- Job: in a hip drive, keep loose motor and signal wires off a spinning rotor.
- Datum: the hip axis; heights from the floor on which the part stands.
- Rotor: outside radius 47.5, its rim from 4.5 to 20.8 above the floor, up to 750 rpm.
- Standoffs: hexagons 5.5 across flats, at radius 52.5 and at -45, 45 and 135 degrees. The wires lie on this half of the circle.
- Circuit board: its underside is 24.5 above the floor, and it is screwed on afterwards.
- Three 2 mm motor leads, side by side at a pitch of 3.5, and two thin sensor leads must come out from under the rotor along the floor, at 90 degrees, and rise outside at a radius of about 54.
- The windings are allowed up to 100 C; the part doesn't touch them.
- It should need no fasteners. Yearly need: 800.

The standoffs and the board can hold the part between them, so it needs no screws. It is a half-round wall from -45 to 135 degrees with three sleeves that slide down over the standoffs. It is 24.2 high, and the board stops it 0.3 above.

The wall's inside radius is 49 at the foot, 1.5 clear of the rotor. It is 1.4 thick there and thins upward with 0.6 degrees of draft on each face.

A closed sleeve would reach in to 52.5 - 3.35 - 1.4 = 47.75, only 0.25 from the rotor, so the sleeves are open on that side.

The leads pass through an arch in the foot, 16 wide and 4.5 high; three leads at that pitch take 9, and the thin ones lie beside them. But the arch's top is level with the rotor's underside, 4.5 above the floor, so a lead that lifts there can rub on the rim. The arch must come down to 3: the 2 mm leads still pass with 1 to spare, and it holds them 4.5 - 3 = 1.5 below the rotor. The arch is open at the foot, so the core can form it without a slide. The part is moulded in PC-ABS, which insulates.

CAD program (CadQuery, mm):

```python
"""Lead shield. Slides down over three standoffs and keeps the leads off the rotor; the phase leads pass through its arch.
Z is the hip axis; the floor on which the part stands is at z = 9.5."""

import math
import cadquery as cq

SHIELD_R, SHIELD_T, SHIELD_POSTS, SHIELD_SLEEVE, SHIELD_PLAY, SHIELD_ARCH, SHIELD_DRAFT = 49, 1.4, (-45, 45, 135), 6.7, 0.3, (16, 4.5), 0.6  # between rotor and leads
SPLASH_T = 0.5
HOUSING_Z = 4
HOUSING_BASE = 5
POST_R = 52.5
DRIVER_Z = 34


def sin(a):
    return math.sin(math.radians(a))


def cos(a):
    return math.cos(math.radians(a))


def tan(a):
    return math.tan(math.radians(a))


def polar(r, *turns):
    return [(r * cos(a), r * sin(a)) for a in turns]


def pegs(d, z0, z1, at=((0, 0),), draft=0):
    """Pegs or holes along Z: d holds at z0, and the draft narrows them toward z1."""
    return cq.Workplane("XY", origin=(0, 0, z0)).pushPoints(at).circle(d / 2).extrude(z1 - z0, taper=draft)


BASE_TOP = HOUSING_Z + HOUSING_BASE
SHIELD_Z = BASE_TOP + SPLASH_T


def shield_arch():
    return (
        cq.Workplane("XY", origin=(0, SHIELD_R + 0.5, SHIELD_Z))
        .rect(SHIELD_ARCH[0], 7)
        .extrude(SHIELD_ARCH[1], taper=2)
    )


posts, top, outer = polar(POST_R, *SHIELD_POSTS), DRIVER_Z - SHIELD_PLAY, SHIELD_R + SHIELD_T
lean = (top - SHIELD_Z) * tan(SHIELD_DRAFT)
shield = (
    cq.Workplane("XZ")
    .polyline([(SHIELD_R - 1, SHIELD_Z), (outer, SHIELD_Z), (outer - lean, top), (SHIELD_R - 1, top)])
    .close()
    .revolve(SHIELD_POSTS[-1] - SHIELD_POSTS[0], (0, 0), (0, 1))
    .rotate((0, 0, 0), (0, 0, 1), SHIELD_POSTS[0])
    .union(pegs(SHIELD_SLEEVE + 2 * SHIELD_T, SHIELD_Z, top, posts, SHIELD_DRAFT))
    .cut(pegs(SHIELD_SLEEVE, SHIELD_Z, top, posts, -SHIELD_DRAFT))
    .cut(pegs(2 * SHIELD_R, SHIELD_Z, top, draft=-SHIELD_DRAFT))
    .cut(pegs(SHIELD_SLEEVE - 2.5, SHIELD_Z, top, polar(SHIELD_R, *SHIELD_POSTS), -SHIELD_DRAFT))  # the sleeves are open toward the rotor
    .cut(shield_arch())
)

result = shield
```
